- Job: carry two robot fingers, side by side, on top of a narrow gear case.
- Datum: the hand's centre axis; x across, y toward the grip.
- Below: the gear case, 29 mm wide, with M2 threads at (±12.2, −19.3) and (±12.2, 6). The fingers stand 3 mm above its top.
- Above: each finger's foot, with M2 threads at x ±22.8 and ±38.8, y −19.3 and 1.2.
- A 20 mm gearmotor hangs from each foot at (±30.8, −10.3). Sensor leads go down at (38.8, 5.6) and (−22.8, 5.6).
- A third 20 mm gearmotor lies across the case, its axis at y −7.4 and its top 0.1 mm below the sheet.
- A front cover is held down by M2 screws at (±6, 5).
- Covers limit it to x ±40.9 and y −22.4 to 10.2.
- Load: 15 N on each fingertip, about 1.6 N m at each foot.
- Indoors, dry; 200 needed a year.

Everything here lies in one plane, so a flat 3 mm sheet does the job: laser-cut, with the screw holes drilled in a jig for position. Four countersunk screws fix it to the case, and their heads lie flush with the fingers' seating face.

The fingers overhang the case. Behind each motor opening only 1.85 mm of sheet is left, but the finger's foot is screwed down on both sides of it and bridges it. From the foot to the case the sheet is whole, so the narrowest strip that must bend is the 6.8 mm behind the middle window. The 1.6 N m acts as a couple of about 77 N over the foot screws' 20.5 mm. Its lever is 16.3 mm, from the foot's middle to the case's edge. With both fingers loaded, and the case screws' clamping left out, the strip carries 77 × 16.3 mm over a section modulus of 10.2 mm³, about 120 MPa. 7075 yields at more than three times that.

Each motor hole is 20.1 mm, which breaks through the outer edge, and an 11 mm wide notch opens it there. Two front notches pass the sensor leads. The front cover's screws thread straight into the sheet. A 20 × 16 window opens the middle.

The model, in OpenSCAD:

```openscad
// Deck.

$fn = 96;
eps = 0.01;

FINGER_X = 30.8;
FINGER_Y = 3;
PLAY = 0.05;
MODULE = 0.7;
WORM_PITCH_D = 8.4;
WHEEL_TEETH = 26;
WHEEL_R = MODULE * WHEEL_TEETH / 2;
WORM_OFFSET = WHEEL_R + WORM_PITCH_D / 2;
SPUR_MODULE = 0.5;
GEAR_TEETH = 19;
IDLER_TEETH = 20;
GEAR_CENTRES = SPUR_MODULE * (GEAR_TEETH + IDLER_TEETH) / 2;
IDLER_BEARING = 42;  // angles from worm to idler, and on to the motor
MOTOR_BEARING = 98;
MOTOR_D = 20;
CLEAR = 2.2;  // M2
SUNK_HEAD_D = 3.8;  // M2, head after ISO 7046
FOOT_SCREWS = [for (x = [-8, 8], y = [-22.3, -1.8]) [x, y]];
WIRE_NOTCH = [8, 2.6];
BRIDGE_SCREWS = [[-6, 5], [6, 5]];
DECK_T = 3;
DECK_HALF = 40.8;
DECK_BACK = -22.2;
DECK_FRONT = 10;
DECK_SCREWS = [for (x = [-12.2, 12.2], y = [-19.3, 6]) [x, y]];
DECK_WIRE_D = 4;

SWIVEL_MOTOR_Y = -WORM_OFFSET + GEAR_CENTRES * (cos(IDLER_BEARING) + cos(MOTOR_BEARING));
DECK_FOOT_SCREWS = [for (side = [1, -1], p = FOOT_SCREWS) [side * FINGER_X + p[0], FINGER_Y + p[1]]];

module rounded_rectangle(w, h, r) {
    offset(r = r)
        square([w - 2 * r, h - 2 * r], center = true);
}

// A countersunk clearance hole for M2, down from the origin.
module sunk(depth) {
    lead = (SUNK_HEAD_D - CLEAR) / 2;
    translate([0, 0, -depth - eps])
        cylinder(d = CLEAR, h = depth + 2 * eps);
    translate([0, 0, -lead])
        cylinder(r1 = CLEAR / 2, r2 = SUNK_HEAD_D / 2 + eps, h = lead + eps);
}

module outline() {
    difference() {
        translate([0, (DECK_BACK + DECK_FRONT) / 2])
            rounded_rectangle(2 * DECK_HALF, DECK_FRONT - DECK_BACK, 1.5);
        for (side = [-1, 1]) {
            translate([side * FINGER_X, FINGER_Y - WORM_OFFSET]) {
                circle(r = MOTOR_D / 2 + PLAY);
                translate([side * MOTOR_D / 2, 0])
                    square([8, 11], center = true);
            }
            // for the sensor's lead
            translate([side * FINGER_X + WIRE_NOTCH[0] + side + 1, DECK_FRONT])
                rounded_rectangle(DECK_WIRE_D + 2 * (side + 1),
                                  2 * (DECK_FRONT - FINGER_Y - WIRE_NOTCH[1] + 1.4), 1.5);
        }
        translate([0, SWIVEL_MOTOR_Y])
            rounded_rectangle(20, 16, 3);
        for (p = DECK_FOOT_SCREWS)
            translate(p) circle(d = CLEAR);
        for (p = BRIDGE_SCREWS)
            translate(p) circle(r = 1);
    }
}

module deck() {
    difference() {
        linear_extrude(height = DECK_T)
            outline();
        for (p = DECK_SCREWS)
            translate([p[0], p[1], DECK_T])
                sunk(DECK_T);
    }
}

deck();
```
